- In a serving robot, this part ties the hip joint to the waist drive above it.
- Datum: the waist axis; x sideways, y to the back.
- Above: the drive's output flange, 58 mm across, with an 18 mm spigot 2 mm high, twelve M5 threads on a 44 mm circle and a 6 mm locating pin at y 14.5. Round it, 1 mm higher, turns a body 85 mm across.
- Below: two upright plates, 10 mm thick and 88 mm wide, centred at x ±36.5. Their top edges have M5 threads at y ±32 and 6 mm dowels at y ±16.
- Behind: a cover, held by two M4 screws at x ±20, y 44.
- A 7 mm cable rises through the axis.
- Carries 25 kg, and 80 N m when the robot bows.
- Indoors; 20 a year.

The drive and the upright plates meet this part on two parallel faces, so a flat plate does the job: 10 mm 6061, 89 x 88 mm, laser cut and then drilled and reamed in a jig.

The spigot centres in an 18 mm hole, which also lets the cable through, and the pin sets the angle. Twelve screws come up from below into the flange.

Four M5 screws go down into the upright plates. They sit near the corners, where their 8.5 mm heads pass the turning body by 1.8 mm. If one upright plate takes the whole 80 N m, its two screws, 64 mm apart, see 80 / 0.064 = 1,250 N. Four 6 mm holes, reamed together with the upright plates, take the dowels, which keep the hip's two bores in line.

The thickness also leaves room for two M4 threads in the rear edge, so the cover needs no bracket.

The part in FreeCAD (millimetres):

```python
"""Pelvis deck."""

import math
import FreeCAD as App
import Part
from FreeCAD import Vector

CLEAR = {5: 5.5}
PITCH = {4: 0.7}
DOWEL = (6, 20)
FLANGE_DOWEL = (6, 12)
SHIELD_T = 2.5


def drive_size(**d):
    d["case_z"] = -d["long"] - SHIELD_T
    d["seat_z"] = d["case_z"] - d["flange"]
    return d


HIP_DRIVE = drive_size(long=36, bolts=12, out_pcd=44, out_bolt=5, flange=5, plate=10)
SPIGOT_D = 18
FLANGE_DOWEL_AT = (0, 14.5)
FORK_X = 85
CHEEK_HALF = 44
CHEEK_SCREW = 32
BRIDGE_T = 10
CHEEK_X = FORK_X + HIP_DRIVE["seat_z"]  # from the waist axis to the outer face of an upright plate
CHEEK_DOWEL = 16
PELVIS_SCREW_X = 20
Y = Vector(0, 1, 0)
Z = Vector(0, 0, 1)


def polar(r, angle):
    return r * math.cos(math.radians(angle)), r * math.sin(math.radians(angle))


def circle_of(diameter, count, start=0):
    return [polar(diameter / 2, start + k * 360 / count) for k in range(count)]


def drill(spots, d):
    """Plain holes through the deck."""
    return [Part.makeCylinder(d / 2, BRIDGE_T + 2, Vector(x, y, -1), Z) for x, y in spots]


def tap(spots, d, depth, way):
    """Blind threads, with the tap drill three pitches deeper."""
    core, end = (d - PITCH[d]) / 2, depth + 3 * PITCH[d]
    holes = []
    for p in spots:
        holes += [
            Part.makeCylinder(d / 2, depth, p, way),
            Part.makeCylinder(core, end, p, way),
            Part.makeCone(core, 0, 0.6 * core, p + way * end, way),
        ]
    return holes


def output_circle(d):
    return circle_of(d["out_pcd"], d["bolts"])


def output_seat(d):
    """Pilot hole, dowel hole and clearance holes for a drive's output flange."""
    return (drill([(0, 0)], SPIGOT_D)
            + drill([FLANGE_DOWEL_AT], FLANGE_DOWEL[0])
            + drill(output_circle(d), CLEAR[d["out_bolt"]]))


def cheek_feet(d, y=CHEEK_SCREW):
    return [(s * (CHEEK_X - d["plate"] / 2), t * y) for s in (1, -1) for t in (1, -1)]


PELVIS_SCREWS = [Vector(s * PELVIS_SCREW_X, CHEEK_HALF, BRIDGE_T / 2) for s in (1, -1)]

width = 2 * CHEEK_X + 6
deck = Part.makeBox(width, 2 * CHEEK_HALF, BRIDGE_T, Vector(-width / 2, -CHEEK_HALF, 0))
corners = [e for e in deck.Edges if e.BoundBox.ZLength > BRIDGE_T / 2]
deck = deck.makeFillet(5, corners)

deck = deck.cut(output_seat(HIP_DRIVE))
deck = deck.cut(drill(cheek_feet(HIP_DRIVE), CLEAR[5]))
deck = deck.cut(drill(cheek_feet(HIP_DRIVE, CHEEK_DOWEL), DOWEL[0]))
deck = deck.cut(tap(PELVIS_SCREWS, 4, 10, -Y))

result = deck.removeSplitter()
Part.show(result)
```
